This is the body of a robot vacuum's main brush. It carries the rubber blades and bristles, and the owner lifts it out to cut hair off. Datum: the brush's axis at mid-length, drive end positive.

- Trough: radius 21, end walls at ±81.5 with holes of 11.
- Drive: a square socket 6.74 across, from 83.7 to 89.7. Speed 1,250 rpm; torque 0.042 N m, or 0.26 in a jam.
- The other end is lifted out first, at 7 degrees, and the drive end then pulls free.
- At -80 a bearing piece is pressed in, with a plug 20.5 in diameter and 7 long.
- Two opposite blades, 1.5 x 155.4, reach from radius 12.3 to 19.
- Two rows of 31 bristle tufts, 3 thick, leave the body at radius 12 and run as chevrons between the blades: 4.9 apart along the axis out to ±73.5, and from 38 degrees past a blade at mid-length to 141.5 at the ends, anticlockwise as seen from the drive end.
- Needed: 50,000 a year.

The drive end has to turn the brush and also tilt out of its socket. The square is 6.5 across at its fullest, 2.8 mm inside the socket's mouth, and narrows at 12 degrees both ways; that leaves room for the 7 degree tilt. At the neck it is about 5.4 across, where 0.26 N m gives roughly 9 MPa in shear, modest for ABS.

The body is a tube of 24 mm outside diameter. A long core forms its bore, from 20.4 at the open end, where the bearing piece is pressed in, to about 17.7 at the drive end. The taper lets that core draw.

Each blade stands in a rail 4 wide, in a channel 1.4 wide and 2.4 deep, so the 1.5 blade is gripped as well as glued. Flanges 2 thick and 30 in diameter close the ends and keep hair from wandering off toward the bearings.

A plain tube would have nothing to hold the bristles, so the body has 62 holes of 3 mm, drilled through the tube's wall after moulding, with a tuft glued into each. The wall is 1.9 to 3.1 thick there, and no root may stand into the bore, where the bearing piece goes.

The mould parts along the axis, across the blade channels, so that these need no slides. The sides of rails and channels lie along the mould's opening and would drag if they were parallel, so they have 0.5 degrees of draft. That opens a channel's mouth to 1.44, which still grips the blade.

CAD program (build123d, mm):

```python
"""Roller core. Along z, with the square drive at the top, a channel for each blade and a hole for each bristle tuft."""

from build123d import *

SIDES = (-1, 1)  # the two opposite blades
DRAFT = 0.6  # degrees, where drafted() is given no other taper
ROLLER_HALF = 80
CORE_R = 12
FLANGE_R = 15
TROUGH_HALF = 81.5
DRIVE_SQUARE = 6.5
DRIVE_L = 5
DRIVE_CROWN = 12


def outline(points, r=0):
    """A polygon. A third number in a point, or r, rounds that corner."""
    face = Face(Wire.make_polygon([p[:2] for p in points]))
    for p in points:
        if radius := p[2] if len(p) > 2 else r:
            face = face.fillet_2d(radius, [face.vertices().sort_by_distance((*p[:2], 0))[0]])
    return face


def rect(x0, x1, y0, y1, r=0):
    (x0, x1), (y0, y1) = sorted((x0, x1)), sorted((y0, y1))
    return outline([(x0, y0), (x1, y0), (x1, y1), (x0, y1)], r)


def centred(length, width, at=(0, 0), r=0):
    return rect(at[0] - length / 2, at[0] + length / 2, at[1] - width / 2, at[1] + width / 2, r)


def disc(d, at=(0, 0)):
    return Face(Wire.make_circle(d / 2, Plane((*at, 0))))


def prism(sketch, z0, z1):
    return Solid.extrude(Pos(Z=z0) * sketch, (0, 0, z1 - z0))


def drafted(sketch, z0, z1, taper=DRAFT):
    """The sketch at z0, extruded to z1 and narrowing on the way."""
    solid = prism(sketch, z0, z1)
    return solid.draft([f for f in solid.faces() if abs(f.normal_at().Z) < 0.5], Plane((0, 0, z0), z_dir=(0, 0, z1 - z0)), taper)


def turned(profile, start=0, angle=360):
    """Revolves a profile in (r, z) about z."""
    return Rot(Z=start) * Solid.revolve(Plane.XZ * outline(profile), angle, Axis.Z)


def cut(solids):
    add(solids, mode=Mode.SUBTRACT)


def drive_square(by=0):
    return Rot(Z=45) * centred(DRIVE_SQUARE + 2 * by, DRIVE_SQUARE + 2 * by)


FRAME_WALL = 2
FRAME_HALF = TROUGH_HALF + FRAME_WALL
CORE_BORE, BLADE_T, BLADE_ROOT, DRIVE_Z = 20.4, 1.5, CORE_R + 0.3, FRAME_HALF + 3
RAIL_DRAFT = 0.5  # degrees, on rails and channels, along the mould's opening
TUFT_D = 3


def roller_bore():
    return drafted(disc(CORE_BORE), -ROLLER_HALF, ROLLER_HALF - 2.5, 0.5)


def drive_bore():
    return drafted(disc(3.2), ROLLER_HALF - 3, FRAME_HALF + DRIVE_L - 1.6)


def tuft_holes():
    """Two chevrons of holes through the tube's wall, drilled after moulding."""
    hole = Plane.YZ * prism(disc(TUFT_D), CORE_R - 4, CORE_R + 1)
    return [Location((0, 0, 4.9 * k), (0, 0, start + 6.9 * abs(k))) * hole for start in (38, 218) for k in range(-15, 16)]


with BuildPart() as core:
    add(turned([(0, -ROLLER_HALF), (FLANGE_R, -ROLLER_HALF), (FLANGE_R, 2 - ROLLER_HALF), (CORE_R, 2.1 - ROLLER_HALF), (CORE_R, ROLLER_HALF - 2.1), (FLANGE_R, ROLLER_HALF - 2),
                (FLANGE_R, ROLLER_HALF - 0.2), (4.2, ROLLER_HALF), (4.2, FRAME_HALF - 0.8), (2.6, FRAME_HALF + 0.4), (0, FRAME_HALF + 0.4)]))
    add([Plane.YZ * drafted(rect(-2, 2, 1 - ROLLER_HALF, ROLLER_HALF - 1), s * (CORE_R - 1), s * (FLANGE_R - 0.3), RAIL_DRAFT) for s in SIDES])
    add([drafted(drive_square(), DRIVE_Z, z, DRIVE_CROWN) for z in (FRAME_HALF - 1, FRAME_HALF + DRIVE_L)])
    cut([roller_bore(), drive_bore(), *tuft_holes(),
         *[Plane.YZ * drafted(rect(-BLADE_T / 2 + 0.05, BLADE_T / 2 - 0.05, 2.1 - ROLLER_HALF, ROLLER_HALF - 2.1), s * BLADE_ROOT, s * 16, -RAIL_DRAFT) for s in SIDES]])

result = core.part
```
